The last gear of a ride-on car's drive turns the road wheel at up to 126 rpm and must pass 21.4 N m when that wheel is blocked. Taking the base's thrust land as height 0, it runs greased on a plastic post, 22.8 mm across at its top at 35.9 and widening 0.75 degrees a side downward, under a cover ring at 36.2 with a 66 mm opening; a steel pinion 46.375 mm away (9 teeth, module 1.75, 20 degrees, shift +0.45, teeth thinned 0.65 mm and shortened to 19.8 mm across the tips, narrowing upward at 0.55 degrees a side) drives it at 44:9 between 0.3 and 16.3, and a 58 mm wheel on that pinion's axis fills heights 17.6 to 28.6. The road wheel needs a 61 mm hub, 14 mm deep from 35.9 up, with six 10 mm notches centred on its rim; 200,000 are needed a year.

One acetal moulding does it all: toothed wheel, neck, flange and notched hub. Acetal slides well on the greased post. At stall the teeth carry 21.4 / 4.889 / 0.9 / 0.007875 = about 620 N, which is 39 MPa at the root with one tooth in contact, and nearly 50 MPa with the load at its tip; that leaves little margin cold and none at 60 °C. Both figures already count on two measures: I thicken the teeth by 0.4 mm into the room that the thinned pinion gives, and taper them against it so that the full 16 mm face bears. Moulded gears must therefore hold the blocked wheel's 21.4 N m at 60 °C before this one is released.

The 58 mm wheel reaches to about 17.4 mm from the axis, so the neck is 29 mm across and clears it by 2.9 mm. Two slides form the neck, and its faces open outward to release them. In torsion it sees only about 8 MPa.

The 71 mm flange is wider than the cover's opening and keeps the gear in. The bore follows the post's taper with 0.3 mm of play. The web is 2.4 mm, ribbed from below, and the hub is a cup with a 2 mm wall, so no section is thick enough to sink badly.

CAD program (CadQuery, mm):

```python
"""Output gear. Its underside is on z = 0, 0.3 above the thrust land; RING_TOP, POST_TOP, LAND_TOP and GEAR_Z are heights over the case's back, 3.3 below the land."""

import math
import cadquery as cq

MODULE, PINION, WHEEL, SHIFT, ADDENDUM, CLEARANCE = 1.75, 9, 44, 0.45, 0.7, 0.45
THINNED = -0.4  # the steel pinion gives thickness to the plastic wheel
PRESSURE_ANGLE = 20
ROOT_ROUND = 0.3  # in modules
WALL = 2.5
DRAFT, BORE_DRAFT, FINE_DRAFT = 1, 0.75, 0.55  # the pockets; the bore and the hub; the teeth
END_FLOAT = 0.3  # at each end of a gear
RING_TOP = 42
LEAD_IN, ROOT_R, CORNER_R = 0.4, 0.8, 1.2
POST_D = 22.8
POST_TOP = RING_TOP - WALL - END_FLOAT
LAND_TOP = 3.3
GEAR_Z = LAND_TOP + END_FLOAT
OUTPUT_WHEEL_W, OUTPUT_RIM, OUTPUT_WEB = 16, 3, 2.4
INNER_RIBS, OUTER_RIBS, OUTPUT_RIB, OUTPUT_RING_R, OUTPUT_RING = 11, 22, 1.4, 24, 2
JOURNAL_PLAY = 0.3
NECK_D, SLIDE_DRAFT = 29, 1.2
FLANGE_D = 71
HUB_FLOOR = POST_TOP - GEAR_Z
HUB_D, HUB_H, HUB_WALL = 61, 14, 2
NOTCHES, NOTCH_R = 6, 5
DISH_D, DISH_DEPTH, HUB_COLLAR_D, HUB_RIB = 43, 3, 27, 1.8

WHEEL_TIP_R = MODULE * (WHEEL / 2 - SHIFT + 1)
PINION_TIP_R = MODULE * (PINION / 2 + SHIFT + ADDENDUM)
WHEEL_ROOT_R = MODULE * (PINION + WHEEL) / 2 - PINION_TIP_R - CLEARANCE  # clears the tips of the stage's other gear


def level(z):
    return cq.Location(cq.Vector(0, 0, z))


def lean(height, angle=DRAFT):
    """How far a drafted wall moves in over its height."""
    return height * math.tan(math.radians(angle))


def polar(radius, angle):
    return radius * math.cos(angle), radius * math.sin(angle)


def gear_outline(z, inset=0):
    """Involute teeth with round roots; one tooth points along +x. inset: the draft, all round."""
    pressure, pitch_r = math.radians(PRESSURE_ANGLE), MODULE * WHEEL / 2
    base_r = pitch_r * math.cos(pressure)
    tip_r, root_r = WHEEL_TIP_R - inset, WHEEL_ROOT_R - inset
    foot_r = max(base_r, root_r + ROOT_ROUND * MODULE)
    thickness = MODULE * (math.pi / 2 - 2 * SHIFT * math.tan(pressure)) - THINNED
    half = thickness / (2 * pitch_r) + math.tan(pressure) - pressure - inset / base_r
    first, last = (math.sqrt((r / base_r) ** 2 - 1) for r in (foot_r, tip_r))
    rolls = [math.sqrt(first**2 + (last**2 - first**2) * k / 6) for k in range(7)]
    flank = [(base_r * math.hypot(1, roll), half - roll + math.atan(roll)) for roll in rolls]
    step, foot = 2 * math.pi / WHEEL, flank[0][1]
    outline = cq.Workplane("XY").moveTo(*polar(foot_r, -foot))
    for k in range(WHEEL):
        turn = k * step
        rising = [polar(r, turn - a) for r, a in flank]
        falling = [polar(r, turn + a) for r, a in reversed(flank)]
        outline = (
            outline.spline(rising[1:], includeCurrent=True)
            .threePointArc(polar(tip_r, turn), falling[0])
            .spline(falling[1:], includeCurrent=True)
            .threePointArc(polar(root_r, turn + step / 2), polar(foot_r, turn + step - foot))
        )
    return cq.Sketch().face(outline.close().val()).moved(level(z))


def hub_outline(z, inset):
    return (
        cq.Sketch()
        .circle(HUB_D / 2 - inset)
        .parray(HUB_D / 2, 0, 360, NOTCHES)
        .circle(NOTCH_R + inset, mode="s")
        .reset()
        .vertices()
        .fillet(CORNER_R)
        .reset()
        .moved(level(z))
    )


def sector(z, inner, outer, count, rib, inset):
    """One of count pockets that lie between two radii and between radial ribs."""
    inner_r, outer_r, middle = inner + inset, outer - inset, math.pi / count
    inner_a, outer_a = (math.asin((rib / 2 + inset) / r) for r in (inner_r, outer_r))
    outline = (
        cq.Workplane("XY")
        .moveTo(*polar(inner_r, inner_a))
        .lineTo(*polar(outer_r, outer_a))
        .threePointArc(polar(outer_r, middle), polar(outer_r, 2 * middle - outer_a))
        .lineTo(*polar(inner_r, 2 * middle - inner_a))
        .threePointArc(polar(inner_r, middle), polar(inner_r, inner_a))
        .close()
    )
    return cq.Sketch().face(outline.val()).vertices().fillet(CORNER_R).reset().moved(level(z))


def loft(*outlines):
    return cq.Workplane("XY").placeSketch(*outlines).loft(ruled=True)


def pocket(mouth, floor, floor_side):
    """The room between two outlines, with round corners at its floor."""
    return loft(mouth, floor).faces(floor_side).edges().fillet(ROOT_R)


def sector_pockets(mouth, floor, inner, outer, count, rib, start=0):
    """All the pockets of a ring, turned by start."""
    sizes = inner, outer, count, rib
    room = pocket(
        sector(mouth, *sizes, 0),
        sector(floor, *sizes, lean(abs(floor - mouth))),
        ">Z" if floor > mouth else "<Z",
    ).val()
    return cq.Workplane("XY").polarArray(0, start, 360, count).eachpoint(lambda place: room.moved(place))


FLANK_LEAN = lean(OUTPUT_WHEEL_W / 2, FINE_DRAFT)


def make_output_gear():
    wheel_top, dish_floor = OUTPUT_WHEEL_W, HUB_FLOOR - DISH_DEPTH
    rim_r, neck_r, dish_r, flange_r = WHEEL_ROOT_R - LEAD_IN, NECK_D / 2, DISH_D / 2, FLANGE_D / 2
    bore_r = (POST_D + JOURNAL_PLAY) / 2
    foot_r = bore_r + lean(HUB_FLOOR, BORE_DRAFT)

    # Wheel, ribbed from below under every second tooth gap
    gear = loft(gear_outline(0, FLANK_LEAN), gear_outline(wheel_top, -FLANK_LEAN))
    for inner, outer, ribs in (
        (neck_r, OUTPUT_RING_R - OUTPUT_RING / 2, INNER_RIBS),
        (OUTPUT_RING_R + OUTPUT_RING / 2, WHEEL_ROOT_R - OUTPUT_RIM, OUTER_RIBS),
    ):
        gear = gear.cut(sector_pockets(0, wheel_top - OUTPUT_WEB, inner, outer, ribs, OUTPUT_RIB, 180 / WHEEL))

    # Neck, dish and flange, whose faces open outward for the mould's slides
    section = (
        cq.Sketch()
        .polygon([
            (0, wheel_top),
            (rim_r, wheel_top),
            (neck_r, wheel_top + lean(rim_r - neck_r, SLIDE_DRAFT)),
            (neck_r, dish_floor - WALL - lean(dish_r - neck_r, SLIDE_DRAFT)),
            (dish_r + WALL / 2, dish_floor - WALL),
            (dish_r + WALL, HUB_FLOOR - WALL - lean(flange_r - dish_r, SLIDE_DRAFT)),
            (flange_r, HUB_FLOOR - WALL),
            (flange_r, HUB_FLOOR),
            (0, HUB_FLOOR),
            (0, wheel_top),
        ])
        .vertices(cq.selectors.BoxSelector((neck_r - 1, wheel_top, -1), (dish_r + WALL + 1, HUB_FLOOR, 1)))
        .fillet(ROOT_R)
        .reset()
    )
    gear = gear.union(cq.Workplane("XZ").placeSketch(section).revolve(360, (0, 0, 0), (0, 1, 0)))

    # Cup with six notches
    slant, hub_top = lean(HUB_H, BORE_DRAFT), HUB_FLOOR + HUB_H
    gear = (
        gear.union(loft(hub_outline(HUB_FLOOR, 0), hub_outline(hub_top, slant)))
        .cut(pocket(hub_outline(hub_top, HUB_WALL), hub_outline(HUB_FLOOR, HUB_WALL + slant), "<Z"))
        .faces(">Z")
        .edges()
        .chamfer(LEAD_IN)
    )

    # Sunk middle, between the collar and six ribs
    gear = gear.cut(sector_pockets(HUB_FLOOR, dish_floor, HUB_COLLAR_D / 2, dish_r, NOTCHES, HUB_RIB))

    # Journal, tapered as the post is
    journal = (
        cq.Workplane("XZ")
        .polyline([(0, 0), (foot_r + LEAD_IN, 0), (foot_r, LEAD_IN), (bore_r, HUB_FLOOR), (0, HUB_FLOOR)])
        .close()
        .revolve(360, (0, 0, 0), (0, 1, 0))
    )
    return gear.cut(journal)


result = make_output_gear()
```
